Design the wall that carries one end of every shaft in a toy car's open gearbox. Datum: x from mid-car, z from the floor, in mm.

- Two 2 mm shafts (1.985 to 2.014) stand still in it, at (31.8, 36.05) and (41.5, 36.05).
- Three more turn in it, at (51.2, 30.45), (57.93, 29.93) and (60, 22). When the car's wheels are held, a shaft presses on its hole with up to about 30 N.
- Two spacers with M3 screws, at (62.5, 36.8) and (30, 14), carry the opposite wall and set it true to this one.
- It lies on a rail that spans z = 17 to 27 and ends at x = 75. Two 2.6 mm screws hold it, at x = 35 and 70, z = 22.
- The deck, z = 27 to 28.5, ends at x = 22.5. A notch in it, 1.65 mm wide and reaching back to x = 19.2, must be located sideways by this wall.
- Keep above z = 8. Dry rooms.
- 10,000 a year.

The wall is a flat pattern of accurate holes, so it is die-cut from 1.5 mm ABS sheet and the shaft holes are then reamed. That thickness also fits the deck's 1.65 mm notch.

The holes differ by duty. The two standing shafts are pressed into 1.97 mm seats. The three turning ones run in 2.1 mm. The worst load, 30 N on 2 × 1.5 mm, gives 10 MPa, and only while the wheels are held. M3 screws get close 3.1 mm holes, because they align the opposite wall; the rail screws get 3.0 mm.

The outline follows the fixings. An ear runs along the rail to x = 75 for the screw at x = 70. A round lug of 3.6 mm radius reaches down to z = 10.4 round the lower spacer. A tab 3 mm long and 5 mm high stands out at the deck's end. It enters the notch and stops 0.5 mm short of its bottom, so it guides the deck sideways only.

The model, in build123d:

```python
"""Belt-side plate, drawn flat: x is the brief's x, y is its height z above the floor. The face at z = 0 looks into the gearbox, the one at z = 1.5 lies on the rail."""

import math
from build123d import *

FREE_BORE = 2.1
END_PLAY = 0.1
INSIDE_R = 0.5
WHEEL_D = 44
WHEELBASE = 120
AXLE_X = WHEELBASE / 2
AXLE_Z = WHEEL_D / 2
RAIL_L = 150
RAIL_W = 10
RAIL_TOP = AXLE_Z + RAIL_W / 2
RAIL_BOTTOM = AXLE_Z - RAIL_W / 2
TAPPING_CLEAR = 3
M3_CLEAR = 3.1  # close, since these screws set the side plates to each other
SHEET = 1.5
DECK_TOP = RAIL_TOP + SHEET
TAB = (3, 5)  # length and height: on the belt-side plate, it keys the deck, and so the motor, to the gearbox
MOTOR_FLATS = 15.1
MOTOR_Z = DECK_TOP + MOTOR_FLATS / 2
STAGE_CENTRES = 9.7
SLIDER_CENTRES = 11.2
SLIDER_DIP = 30  # degrees below the lay shaft
IDLER_CENTRES = 6.75
FINAL_CENTRES = 8.2


def towards(point, length, angle):
    return point[0] + length * math.cos(math.radians(angle)), point[1] + length * math.sin(math.radians(angle))


def bearing(a, b):
    return math.degrees(math.atan2(b[1] - a[1], b[0] - a[0]))


def apex(a, b, from_a, from_b):
    """The point left of the line a-b that keeps both distances."""
    base = math.dist(a, b)
    return towards(a, from_a, bearing(a, b) + math.degrees(math.acos((from_a**2 + base**2 - from_b**2) / (2 * from_a * base))))


CROWN_AT = (31.8, MOTOR_Z)
LAY_AT = towards(CROWN_AT, STAGE_CENTRES, 0)
SHIFT_AT = towards(LAY_AT, SLIDER_CENTRES, -SLIDER_DIP)
DRIVE_AT = (AXLE_X, AXLE_Z)
IDLER_AT = apex(SHIFT_AT, DRIVE_AT, IDLER_CENTRES, FINAL_CENTRES)
STANDING_AT = [CROWN_AT, LAY_AT]  # these two shafts stand still, and all their gears run free
TURNING_AT = [SHIFT_AT, IDLER_AT]
PLATE_X0, PLATE_X1 = 22.7, 67.3
PLATE_TOP = 42
PLATE_LUG_R = 3.6
SHAFT_SEAT = 1.97  # in the belt-side plate, for the standing shafts
SPACERS_AT = [(62.5, 36.8), (30, 14)]
PLATE_SCREWS = [(70, AXLE_Z), (35, AXLE_Z)]
GATE_CORNER = 1.5


def plate_outline(ear):
    """A side plate of the gearbox, with its lug for the lower spacer; the ear lies along the rail."""
    lug_x, lug_z = SPACERS_AT[1]
    end = [(RAIL_L / 2, RAIL_BOTTOM), (RAIL_L / 2, RAIL_TOP), (PLATE_X1, RAIL_TOP)] if ear else [(PLATE_X1, RAIL_BOTTOM)]
    corners = [(lug_x + PLATE_LUG_R, RAIL_BOTTOM), *end, (PLATE_X1, PLATE_TOP), (PLATE_X0, PLATE_TOP),
               (PLATE_X0, RAIL_BOTTOM), (lug_x - PLATE_LUG_R, RAIL_BOTTOM)]
    with BuildSketch() as outline:
        with BuildLine():
            Polyline((lug_x + PLATE_LUG_R, lug_z), *corners, (lug_x - PLATE_LUG_R, lug_z))
            ThreePointArc((lug_x - PLATE_LUG_R, lug_z), (lug_x, lug_z - PLATE_LUG_R), (lug_x + PLATE_LUG_R, lug_z))
        make_face()
        fillet([v for v in outline.vertices() if v.Y > lug_z + 1], GATE_CORNER)
        with Locations(*SPACERS_AT):
            Circle(M3_CLEAR / 2, mode=Mode.SUBTRACT)
    return outline.sketch


with BuildPart() as plate:
    with BuildSketch() as outline:
        add(plate_outline(ear=True))
        with Locations((PLATE_X0, DECK_TOP - TAB[1] / 2)):
            RectangleRounded(2 * TAB[0], TAB[1], INSIDE_R)
        fillet(outline.vertices().filter_by_position(Axis.X, PLATE_X0 - END_PLAY, PLATE_X0 + END_PLAY).sort_by(Axis.Y)[1:3], INSIDE_R)
    extrude(amount=SHEET)
    with Locations(*STANDING_AT):
        Hole(SHAFT_SEAT / 2)
    with Locations(*TURNING_AT, DRIVE_AT):
        Hole(FREE_BORE / 2)
    with Locations(*PLATE_SCREWS):
        Hole(TAPPING_CLEAR / 2)

result = plate.part
```
